- Forms the front anchorage of a drone's hatch, on top of the motor's firewall.
- The hatch has a hollow post, 12 mm across, that stands on this part. An M3 screw goes down through it into a nut directly underneath.
- Datum: the firewall's front face and top edge, on the centreline.
- The firewall is 6 mm thick. Its top edge has a notch 19.2 wide and 3 deep.
- The screw's axis is 1 mm behind the front face, so the post overhangs that face by 5 mm.
- The nut, 5.5 across flats, lies in a slot 5.7 wide below the notch.
- The motor's mount ahead of the firewall stays at least 7 mm below the top edge.
- Air lifts the hatch with about 20 N, half of it here.
- Damp air, vibration. 300 a year.

The post needs a level floor on both sides of the firewall's front face, and the nut needs something to pull against. A piece of 3 mm aluminium 6061-T6 serves for both: it fills the notch, ends flush with the firewall's top and is glued in. It is laser-cut and deburred, and roughened and degreased where the glue goes. It stands damp air bare, and weighs 4 g, 3 more than in plywood.

The stem is 19 mm wide and 8 long, 6 of them in the notch. Ahead of it a head 33 mm wide reaches 13 mm past the front face, well beyond the post's 5 mm.

The screw passes a 3.8 mm hole, and the nut bears on the metal around it. About 13 mm² remain under a full hexagon, but a nut's chamfered face may be only 4.6 mm across, which leaves 4.6 mm². There 10 N of lift gives about 2 MPa, which plywood would bear. Tightening it would not bear: at 0.5 N m the screw pulls about 0.5 / (0.2 × 0.003) = 830 N, over 60 MPa even on 13 mm², and plywood crushes at some 10 MPa across its face. The nut would sink in and the hatch work loose. Hence the aluminium: 830 N on 4.6 mm² is 180 MPa, below its yield of about 275. A narrow slot, 1.6 mm wide, runs forward from the hole. The front corners have 2 mm radii.

The part in CadQuery (millimetres):

```python
"""Keyhole tab. The origin is on the screw's axis at the tab's underside, 1 mm behind the firewall's front face and 3 mm below its top edge; y points aft, z up."""

import cadquery as cq

THICK = 3  # aluminium 6061-T6: the nut would crush plywood
KEY_WIDE = 19


def both_sides(half):
    """A closed outline from its half at +x."""
    return [*half, *((-x, y) for x, y in reversed(half) if x)]


piece = (
    cq.Workplane("XY")
    .polyline(both_sides([(KEY_WIDE / 2, 5), (KEY_WIDE / 2, -3), (16.5, -3), (16.5, -14)]))
    .close()
    .extrude(THICK)
    .edges("|Z")
    .edges("<Y")
    .fillet(2)
)
piece = piece.cut(cq.Workplane("XY").circle(1.9).extrude(THICK))
piece = piece.cut(
    cq.Workplane("XY").pushPoints([(-0.7, -5.2)]).slot2D(10 + 1.6, 1.6, 82).extrude(THICK)
)

result = piece
```
